An 11 kW motor needs a box in which its six leads meet the supply cable, proof against dust and water jets. It sits on a flat neck, 120 x 130 mm, whose face and centre are the datum, by four M6 screws on a 96 mm square, over 4 mm sponge to be squeezed by 25 to 40%, and must make metal contact there for earthing. The leads, 4 mm thick, rise in two rows 86 mm apart, at 28 mm pitch. Between the rows a terminal board, 76 x 52, is held by two M5 screws 90 apart; its studs rise 42 mm above its seat. One side takes two M32 x 1.5 cable entries, whose glands have 43 mm hexagons above round collars 42 mm across and 3 mm high, and an M6 earth screw is needed inside. The lid takes M5 screws on 132 x 142. 6,000 boxes a year.

Iron stands up to site work and takes earth threads directly. The box is sand cast mouth down on one core, so walls and room carry draft.

It is 144 x 154 mm at the rim and 76 high, which leaves 26 mm between the studs' tips and the rim for cables. Walls are about 5 mm. The entry side is thicker, so that after spot-facing it still has some 9 mm, six turns of the M32 thread. The entries are 56 apart, so the hexagons clear each other.

Under the floor, four machined pads 2.5 high stop the sponge at 37% squeeze and give bare contact with the neck. A 68 x 100 window clears the leads by more than 3.5 mm and leaves floor under the board's screws. The room's corners are cut off to make ears for the lid screws. Their threads run out into notches outside the wall, so water in a thread stays outside. The earth screw has its own raised, bare boss.

CAD program (CadQuery, mm):

```python
"""Terminal box. z = 0 is the underside of its floor, 2.5 above the neck's face; the mouth is up."""

import cadquery as cq

NECK_L = 120
NECK_W = 130
BOX_L, BOX_W, BOX_H, BOX_FOOT, BOX_EAR_T, NOTCH_R = 144, 154, 76, 12, 12, 6
BOX_WALL, GLAND_WALL, BOX_FLOOR, BOX_WINDOW = 5, 11, 8, (68, 100)
BOX_SCREWS, LID_SCREWS = (96, 96), (132, 142)
GLAND_D, GLAND_PITCH, GLAND_H, GLAND_SEAT_D = 32, 56, 40, 44  # EN 60423 M32 x 1.5
GLAND_SEAT = BOX_W / 2 - 2.7
EARTH_AT, EARTH_BOSS_H, SCREW_SEAT_H, BOSS_R = (50, -24), 6, 1.5, 7  # spot-faced and left bare
GASKET_GAP = 2.5
BOX_PAD_D = 11
BOARD_SCREWS = 90
CLEARANCE = {5: 5.5, 6: 6.6, 10: 11}
box_screws = [(x * BOX_SCREWS[0] / 2, y * BOX_SCREWS[1] / 2) for x in (-1, 1) for y in (-1, 1)]
board_screws = [(-BOARD_SCREWS / 2, 0), (BOARD_SCREWS / 2, 0)]
gland_seats = [(side * GLAND_PITCH / 2, 0) for side in (-1, 1)]


def rounded_rect(length, width, radius):
    return cq.Sketch().rect(length, width).vertices().fillet(radius)


def octagon(length, width, corner, radius=3):
    return cq.Sketch().rect(length, width).vertices().chamfer(corner).reset().vertices().fillet(radius)


def box_opening(z, inset=0, corner=18):
    """The box's room at its rim; the wall that takes the glands is thicker."""
    room = octagon(BOX_L - 2 * (BOX_WALL + inset), BOX_W - BOX_WALL - GLAND_WALL - 2 * inset, corner)
    return room.moved(cq.Location(cq.Vector(0, (GLAND_WALL - BOX_WALL) / 2, z)))


def terminal_box_body():
    """The terminal box before it is drilled."""
    sections = [
        rounded_rect(length, width, 4).moved(cq.Location(cq.Vector(0, 0, z)))
        for z, length, width in ((0, NECK_L, NECK_W), (BOX_FOOT, BOX_L - 2.4, BOX_W - 2.4), (BOX_H, BOX_L, BOX_W))
    ]
    body = cq.Workplane("XY").placeSketch(*sections).loft(ruled=True)

    notches = (  # notches under the lid screws
        cq.Workplane("XY", origin=(0, 0, BOX_H - BOX_EAR_T))
        .rarray(LID_SCREWS[0] + 2 * NOTCH_R, LID_SCREWS[1] + 2 * NOTCH_R, 2, 2)
        .placeSketch(rounded_rect(4 * NOTCH_R, 4 * NOTCH_R, NOTCH_R))
        .extrude(-BOX_H, taper=-1.1)
    )
    room = (
        cq.Workplane("XY")
        .placeSketch(box_opening(BOX_FLOOR, 8, 10), box_opening(BOX_FLOOR + 8, 1.7, 17), box_opening(BOX_H, 0, 18))
        .loft(ruled=True)
    )
    body = body.cut(notches).cut(room)

    for places, height in (([EARTH_AT], EARTH_BOSS_H), (box_screws, SCREW_SEAT_H)):
        boss = cq.Solid.makeCone(BOSS_R + 0.1 * height, BOSS_R, height)
        body = body.union(
            cq.Workplane("XY", origin=(0, 0, BOX_FLOOR)).pushPoints(places).eachpoint(lambda loc: boss.moved(loc))
        )

    window = cq.Workplane("XY").placeSketch(rounded_rect(*BOX_WINDOW, 8)).extrude(BOX_FLOOR, taper=-2)
    return body.cut(window)


# these pads also earth the frame to the box
pads = cq.Workplane("XY").pushPoints(box_screws).circle(BOX_PAD_D / 2).extrude(-GASKET_GAP)
box = terminal_box_body().union(pads)

for places, d in ((box_screws, CLEARANCE[6]), (board_screws, 5), ([EARTH_AT], 6)):
    box = box.cut(
        cq.Workplane("XY").pushPoints(places).circle(d / 2).extrude(BOX_FLOOR + EARTH_BOSS_H, both=True)
    )

lid_holes = (
    cq.Workplane("XY", origin=(0, 0, BOX_H))
    .rarray(*LID_SCREWS, 2, 2)
    .circle(5 / 2)
    .extrude(-(BOX_EAR_T + 0.5))
)
box = box.cut(lid_holes)

gland_plane = cq.Workplane("XZ", origin=(0, -GLAND_SEAT, GLAND_H))
box = box.cut(gland_plane.pushPoints(gland_seats).circle(GLAND_D / 2).extrude(-(GLAND_WALL + 3), combine=False))
box = box.cut(gland_plane.pushPoints(gland_seats).circle(GLAND_SEAT_D / 2).extrude(3, combine=False))

result = box
```
